Needed: 100,000 lower housings a year for a drone's slide-in battery. Coordinates as fitted: x from centre, y forward, z up.
- Rails carry the battery at z 2.9; it enters moving forward.
- Upper housing: rim at z 4.2, 24.6 mm wide outside, 1 mm walls, from y -67 to 1. Its front opening, 14 mm wide at the rim and 13.1 mm at z 15.1, must be closed up to the connector's underside at z 15.1. Its tail opening, 20.4 mm wide and up to z 6.3, stays free for the latch.
- Cell: 22 x 55 mm, centre y -36.3, underside z 7.3. Nothing may press on it from below.
- Latch: a springy tongue, 19.4 mm wide and 2.4 mm thick at its fixed end, y -25 to -15, underside z 3, with 2 mm holes at (±5, -20). Pressed, its tail end rises to z 5.95. A drop loads it along y with 44 N.
- Charger board: upright, front face y -5.4, lower edge z 4.4; downward micro-USB socket at x 0, lamp at x 6.4. It needs cooling air.

The cell must never feel the latch, so the base has two levels: a 1.2 mm ABS plate at the rim, and a closed 1 mm floor raised to z 7.3. The latch works in an open channel beneath. Its roof at z 6.3 clears the pressed tongue by about 0.35 mm.

At the tongue's fixed end a frame comes down to its top face, and two 1.8 mm pegs enter its holes. They only locate it for welding, as they have 0.06 to 0.1 mm of play all round. The weld carries the 44 N, at 0.7 MPa on the 67 mm² where frame and tongue meet.

The raised floor stands 0.1 mm inside the upper housing's walls, so it centres the two halves. A wall at the front rises to z 14.9, just under the connector, and two low rests carry the board.

The plate has a window for the charging socket, a 1.4 mm hole for the lamp and three air slots. Its front lower edge is bevelled so that it rides up onto the rails. All openings run along z, which keeps the mould free of slides.

The latch and the upper housing are both joined to the base by ultrasonic welding. Flat faces would spread the vibration over the frame's whole 67 mm² and melt late and unevenly. So pointed ridges, 0.3 mm high and 0.65 mm wide at the root, run round the frame's lower face and along the plate under the upper housing's rim. The frame's ridge is 54 mm long and starts to melt on a tip of only 2.7 mm². Even if its melt spread no wider than its root, it would weld 35 mm², and the 44 N would load that with 1.3 MPa. The plate's ridge stands 0.6 mm in from the outside, past the middle of the 1 mm wall, so that spare melt tends to run inward and not out to where the battery slides.

CAD program (CadQuery, mm):

```python
"""Battery base."""

import math
import cadquery as cq

WALL = 1.2
THIN = 1.0
DRAFT = 0.7  # degrees: on walls
CORNER_R = 0.6
PACK_W = 12.3
PACK_Z = 3
PACK_FRONT = 1
PACK_KEY = 2  # chamfer on the upper housing's top edges; here it only sets where the air slots end
PACK_R = CORNER_R + THIN
PACK_PLAN = [(0, -67.5, 50), (PACK_W, -65.9, PACK_R), (PACK_W, PACK_FRONT, PACK_R)]
LATCH_W = 9.7
LATCH_ROOT = -25
LATCH_END = -15
LATCH_GAP = 0.8  # room for the gate's scar on the tongue's end
LATCH_T = 2.4
LATCH_PEGS = [(5, -20), (-5, -20)]
RIDGE_H, RIDGE_W = 0.3, 0.65  # energy directors for the ultrasonic welds; their flanks slope at 45 degrees to a tip 0.05 wide
CELL_SIZE = (22, 55, 14)
CELL_Y = -36.3
CELL_Z = 7.3
PACK_BOARD, PACK_BOARD_Y, PACK_BOARD_Z, CHARGE_LAMP_X = (21.6, 16.8), -5.4, 12.8, 6.4
CONTACT_Z = 17.6


def lean(height, draft=DRAFT):
    return abs(height) * math.tan(math.radians(draft))


def both(half):
    """The whole plan from its right half."""
    return [*half, *[(-x, y, r) for x, y, r in reversed(half) if x]]


def rectangle(x0, x1, y0, y1, r=0):
    return [(x0, y0, r), (x1, y0, r), (x1, y1, r), (x0, y1, r)]


def outline(points, inset=0, z=0):
    """A closed wire at height z through anticlockwise corners (x, y, radius), moved in by inset."""
    spots = [cq.Vector(x, y, 0) for x, y, _ in points]
    ways = [(b - a).normalized() for a, b in zip(spots, spots[1:] + spots[:1])]
    corners = []
    for k, (_, _, radius) in enumerate(points):
        before, after = ways[k - 1], ways[k]
        inward = cq.Vector(-before.y - after.y, before.x + after.x, 0) * (1 / (1 + before.dot(after)))
        at = spots[k] + inward * inset
        if not radius:
            corners.append([at])
            continue
        turn = before.getAngle(after)
        radius = max(radius - inset, 0.2)
        reach, rise = radius * math.tan(turn / 2), radius / math.cos(turn / 2) - radius
        corners.append([at - before * reach, at + inward.normalized() * rise, at + after * reach])
    sketch = cq.Workplane("XY", origin=(0, 0, z)).moveTo(corners[0][0].x, corners[0][0].y)
    for k, corner in enumerate(corners):
        if k:
            sketch = sketch.lineTo(corner[0].x, corner[0].y)
        if len(corner) > 1:
            sketch = sketch.threePointArc(corner[1], corner[2])
    return sketch.close()


def stack(*sketches):
    """A ruled loft through sketches."""
    return cq.Workplane(obj=cq.Solid.makeLoft([sketch.val() for sketch in sketches], True))


def prism(points, z0, z1, draft=0, inset=0):
    """An outline drawn at z0 and extruded to z1, narrowing by the draft."""
    if draft:
        return stack(outline(points, inset, z0), outline(points, inset + lean(z1 - z0, draft), z1))
    return outline(points, inset, z0).extrude(z1 - z0)


PACK_SEAM, LATCH_ROOF = PACK_Z + WALL, CELL_Z - THIN


def charger_vents(xs):
    """Slots under the charger"""
    return [rectangle(x - 0.6, x + 0.6, PACK_BOARD_Y + 1, PACK_FRONT - PACK_KEY - 1.2, 0.5) for x in xs]


def latch_room():
    """The open channel under the cell's floor that the latch works in."""
    return prism(rectangle(-LATCH_W - 0.45, LATCH_W + 0.45, -80, LATCH_END + LATCH_GAP), PACK_Z - 0.5, LATCH_ROOF, DRAFT)


def weld_ridge(points, z, way, inset=0):
    """A pointed ridge along an outline, up (1) or down (-1) from the face at z; it melts away in the weld."""
    tip = z + way * RIDGE_H
    return prism(points, z, tip, 45, inset - RIDGE_W / 2).cut(prism(points, z, tip, -45, inset + RIDGE_W / 2))


cell_front = CELL_Y + CELL_SIZE[1] / 2 + 0.4
base = prism(both(PACK_PLAN), PACK_Z, PACK_SEAM)
base = base.union(weld_ridge(both(PACK_PLAN), PACK_SEAM, 1, 0.6))  # under the upper housing's rim; the latch's channel and the connector's wall interrupt it
lead_in = (
    cq.Workplane("YZ")
    .polyline([(PACK_FRONT - 2.2, PACK_Z - 0.1), (PACK_FRONT + 0.2, PACK_Z - 0.1), (PACK_FRONT + 0.2, PACK_Z + 0.9)])
    .close()
    .extrude(PACK_W + 1, both=True)
)
base = base.cut(lead_in)

# The cell's flat floor, raised over the latch; its sides register in the case
cell_floor = prism(both(PACK_PLAN), PACK_SEAM, CELL_Z, DRAFT, THIN + 0.1).intersect(
    prism(rectangle(-20, 20, -80, cell_front), PACK_SEAM, CELL_Z, DRAFT)
)
base = (
    base.union(cell_floor)
    .cut(latch_room())
    .cut(prism(rectangle(-LATCH_W - 0.45, LATCH_W + 0.45, LATCH_END + LATCH_GAP + WALL, cell_front - WALL), PACK_Z - 0.5, LATCH_ROOF, DRAFT))
)

# A frame that the latch is welded to, and two pegs that locate it
frame = rectangle(-LATCH_W - 0.8, LATCH_W + 0.8, LATCH_ROOT, LATCH_END + LATCH_GAP + WALL / 2)
base = base.union(prism(frame, PACK_Z + LATCH_T, LATCH_ROOF + 0.1))
base = base.cut(prism(rectangle(1 - LATCH_W, LATCH_W - 1, LATCH_ROOT + 1.5, LATCH_END - 1.2, 0.5), PACK_Z, LATCH_ROOF))
peg_h = LATCH_ROOF + 0.1 - (PACK_Z + 0.2)
for x, y in LATCH_PEGS:
    peg = cq.Solid.makeCone(0.9, 0.9 + lean(peg_h, 1), peg_h, cq.Vector(x, y, PACK_Z + 0.2), cq.Vector(0, 0, 1))
    base = base.union(cq.Workplane(obj=peg))
base = base.union(weld_ridge(rectangle(0.5 - LATCH_W, LATCH_W - 0.5, LATCH_ROOT + 0.75, LATCH_END - 0.6), PACK_Z + LATCH_T, -1))  # midway on the faces that meet

# The wall under the connector, the board's rests, and windows for the charging socket, its lamp and air
base = base.union(
    stack(*[
        outline(rectangle(-half, half, PACK_FRONT - 1.3, PACK_FRONT - 0.02), inset, z)
        for half, inset, z in ((6.85, 0, PACK_SEAM), (6.6, 0.14, CONTACT_Z - 2.7))
    ])
)
rest = prism(rectangle(6, 10, PACK_BOARD_Y - 1.5, PACK_BOARD_Y + 0.7), PACK_SEAM, PACK_BOARD_Z - PACK_BOARD[1] / 2 - 0.03)
base = base.union(rest).union(rest.mirror("YZ"))
base = base.cut(prism(rectangle(-4.4, 4.4, PACK_BOARD_Y - 0.4, PACK_BOARD_Y + 3.4, 0.8), PACK_Z, PACK_SEAM))
base = base.cut(cq.Workplane("XY", origin=(CHARGE_LAMP_X, PACK_BOARD_Y + 2, PACK_Z)).circle(1.4 / 2).extrude(WALL))
for vent in charger_vents((-9, -6.4, 9)):
    base = base.cut(prism(vent, PACK_Z, PACK_SEAM))

result = base
```
